Protective front of a small humanoid's lower leg, from the knee down to the ankle. It takes kicks and falls and closes gaps for fingers. 2,000 a year.

- Datum: the knee axis; x across, y to the back, z up. The ankle axis is at z -245.
- Fastening faces: the leg's spine, with flat sides at x ±10 and M3 threads at y -19, z -114 and y -16, z -203. Ahead of y -24, from z -121 to -107, the sides are sunk to x ±9 for the draft of a moulded tab.
- Knee: the thigh's drum, 97 mm in diameter, turns about the datum through 127°. On the leg's outer side a plate joins the spine to the knee; it reaches x 42.5, forward to y -40 and down to z -73. One guard serves both legs, so both its sides must clear this plate.
- Both sides: push rods move within x ±33 and come forward to y -39 near z -115 and y -33 near z -165. Nuts on their cranks reach x ±39, but no further forward than y -25.
- Calf: a guard on each side, at x ±42.5, reaches forward to y -23 and lies over the upper threads. It is fitted after this part.
- Ankle: the foot's front lug, 16 wide, swings at 21 mm radius, up to 50° toes up.
- It must come off without disturbing the rods.

A curved shell that takes knocks, at two thousand pieces a year, is a moulding: PC-ABS V0 with a 2.2 mm wall, pulled out to the front and then painted.

The shell is widest below the knee, 81 mm, and narrows to 42 at the ankle. Where it is wide, its sides reach back outside the rods. Near z -148 it is too narrow for that, so its edge steps forward to y -37 and leaves the bowed rod free. Above z -76 the edge comes no further back than y -42.7, which clears the knee's side plate by 2.7.

At the top, a rounded flap covers the knee's front. Its inner edge stays more than 50 mm from the axis, clear of the 48.5 mm drum. At the bottom, a notch about 24 wide lets the foot's lug swing up.

Four tabs inside lie against the spine's flat sides. Their screws go in from left and right, so the mould needs a slide on each side. The calf guards lie over the upper two screws and come off first. With all four screws out, the guard pulls off forward and the rods stay in place.

CAD program (CadQuery, mm):

```python
"""Shin guard."""

import math
import cadquery as cq

CLEARANCE, COUNTERBORE = 3.4, 6.2
SHUT_OFF = 3  # degrees: where steel shuts on steel

FLANGE_X = 10
CALF_Z = {"upper": -82, "lower": -146}
CALF_MID = sum(CALF_Z.values()) / 2
SHIN_SCREWS, GRIP = [(-19, CALF_MID), (-16, -203)], 2  # y and z of the M3 screws; the heads bear this far above the joint face
SHIN_ROWS = ((-238, -21.5, 21.5, -17.5, 22, 5), (-222, -22.5, 22.5, -22, 20, 5), (-196, -26, 26, -33, 12, 4.2), (-150, -34, 34, -48, 2, 3.6),
             (-100, -39.5, 39.5, -56, 14, 3.4), (-53, -41.5, 41.5, -62, 14, 3.2))
CREASE_ROWS = (SHIN_ROWS[-1], (-50.5, -40, 40, -60.4, 6, 3.1))
FLAP_ROWS = (CREASE_ROWS[-1], (-28, -36, 36, -58.8, -8, 2.8), (-1, -30.5, 30.5, -55.5, -20, 2.6))
FLAP_TOP, ANKLE_NOTCH = (26, -4, 18), (12, -229)  # half width, z and corner radius of the knee flap's tip; half width and z of the notch
SHIN_EDGE = ((-50.5, 30), (-50.5, -6), (-42.7, -32, 30), (-42.7, -76, 3), (-27, -82, 6), (-30, -115, 60), (-38, -148, 60), (-32.5, -193, 30), (-10, -225, 10),
             (-10, -270), (40, -270), (40, 30))
SHIN_WALL = 2.2


def outline(*corners):
    """A polygon sketch; a third number rounds that corner."""
    points = [c[:2] for c in corners]
    shape = cq.Sketch().polygon(points + points[:1])
    for u, v, radius in (c for c in corners if len(c) > 2):
        shape = shape.reset().vertices(cq.selectors.NearestToPointSelector((u, v, 0))).fillet(radius)
    return shape.reset()


def oval(at, u0, u1, v0, v1, fullness):
    """A closed curve between limits, at a height: fullness 2 is an ellipse, 6 nearly a rectangle."""
    points = []
    for angle in range(45, 405, 15):
        c, s = math.cos(math.radians(angle)), math.sin(math.radians(angle))
        reach = (abs(c) ** fullness + abs(s) ** fullness) ** (-1 / fullness)
        points.append(cq.Vector((u0 + u1 + (u1 - u0) * reach * c) / 2, (v0 + v1 + (v1 - v0) * reach * s) / 2, at))
    ways = [(points[i + 1] - points[i - 1]) * (2 / 3) - (points[i + 2] - points[i - 2]) * (1 / 12) for i in (0, 12)]
    halves = ((points[:13], ways), (points[12:] + points[:1], ways[::-1]))
    return cq.Wire.assembleEdges([cq.Edge.makeSpline(through, tangents=ends, parameters=list(range(13)), scale=False)
                                  for through, ends in halves])


def even(rows, count):
    """Rows at even steps, on curves that pass through the given ones without overshoot."""
    steps = [math.hypot(b[0] - a[0], max(abs(v - u) for u, v in zip(a[1:5], b[1:5]))) for a, b in zip(rows, rows[1:])]
    rates = [[(v - u) / h for u, v in zip(a, b)] for a, b, h in zip(rows, rows[1:], steps)]
    slopes = [rates[0], *([2 * p * q / (p + q) if p * q > 0 else 0 for p, q in zip(a, b)] for a, b in zip(rates, rates[1:])), rates[-1]]
    out = []
    for i in range(count):
        s, k = i * sum(steps) / (count - 1), 0
        while k < len(steps) - 1 and s > steps[k]:
            s, k = s - steps[k], k + 1
        t, h = s / steps[k], steps[k]
        out.append([(1 + 2 * t) * (1 - t) ** 2 * a + t * (1 - t) ** 2 * h * p + t * t * (3 - 2 * t) * b + t * t * (t - 1) * h * q
                    for a, b, p, q in zip(rows[k], rows[k + 1], slopes[k], slopes[k + 1])])
    return out


def skin(rows, wall=0.0, count=12):
    """A smooth body through rows (place, u0, u1, v0, v1, fullness); with a wall, the room inside it."""
    return cq.Solid.makeLoft([oval(at, u0 + wall, u1 - wall, v0 + wall, v1 - wall, n)
                              for at, u0, u1, v0, v1, n in even(rows, count)])


def shin_bodies(wall=0.0):
    """The shin, the crease that ends it, and the knee flap."""
    return (
        cq.Workplane(obj=skin(SHIN_ROWS, wall))
        .union(cq.Workplane(obj=skin(CREASE_ROWS, wall, 2)))
        .union(cq.Workplane(obj=skin(FLAP_ROWS, wall, 5)))
    )


def ankle_notch():
    x, z = ANKLE_NOTCH
    profile = cq.Sketch().rect(2 * x + 1, 20.5).vertices().fillet(3.5).reset()
    return cq.Workplane("XZ", origin=(0, -8, z - 9.75)).placeSketch(profile).extrude(22, taper=SHUT_OFF)


def over_flap():
    """What lies beyond the knee flap's rounded tip."""
    x, z, r = FLAP_TOP
    right = [(x - 0.5, z - 0.5, r), (x + 12, z - 30), (x + 20, z - 30), (x + 20, z + 12)]
    profile = outline(*right, *[(-c[0], *c[1:]) for c in right[::-1]])
    return cq.Workplane("XZ", origin=(0, -42, 0)).placeSketch(profile).extrude(24, taper=SHUT_OFF)


tabs = cq.Workplane()
for side in (1, -1):
    for y, z in SHIN_SCREWS:
        tabs = tabs.union(
            cq.Workplane("XZ", origin=(side * (FLANGE_X + 1.1), y + 4.5, z))
            .rect(2.2 - 2 * 0.08, 9 - 2 * 0.08)
            .workplane(offset=44.5)
            .rect(2.2 + 2 * 0.37, 9 + 2 * 0.37)
            .loft()
        )
tabs = tabs.intersect(cq.Workplane(obj=skin(SHIN_ROWS, SHIN_WALL / 2)))

guard = (
    shin_bodies()
    .cut(shin_bodies(SHIN_WALL))
    .cut(cq.Workplane("YZ", origin=(-60, 0, 0)).placeSketch(outline(*SHIN_EDGE)).extrude(120))
    .cut(over_flap())
    .cut(ankle_notch())
    .union(tabs)
)

# Clearance holes, with counterbores for the heads
for side in (1, -1):
    holes = (
        cq.Workplane("YZ", origin=(side * (FLANGE_X - 1), 0, 0))
        .pushPoints(SHIN_SCREWS)
        .circle(CLEARANCE / 2)
        .extrude(side * (GRIP + 1))
    )
    counterbores = (
        cq.Workplane("YZ", origin=(side * (FLANGE_X + GRIP), 0, 0))
        .pushPoints(SHIN_SCREWS)
        .circle(COUNTERBORE / 2)
        .extrude(side * 30)
    )
    guard = guard.cut(holes).cut(counterbores)

result = guard
```
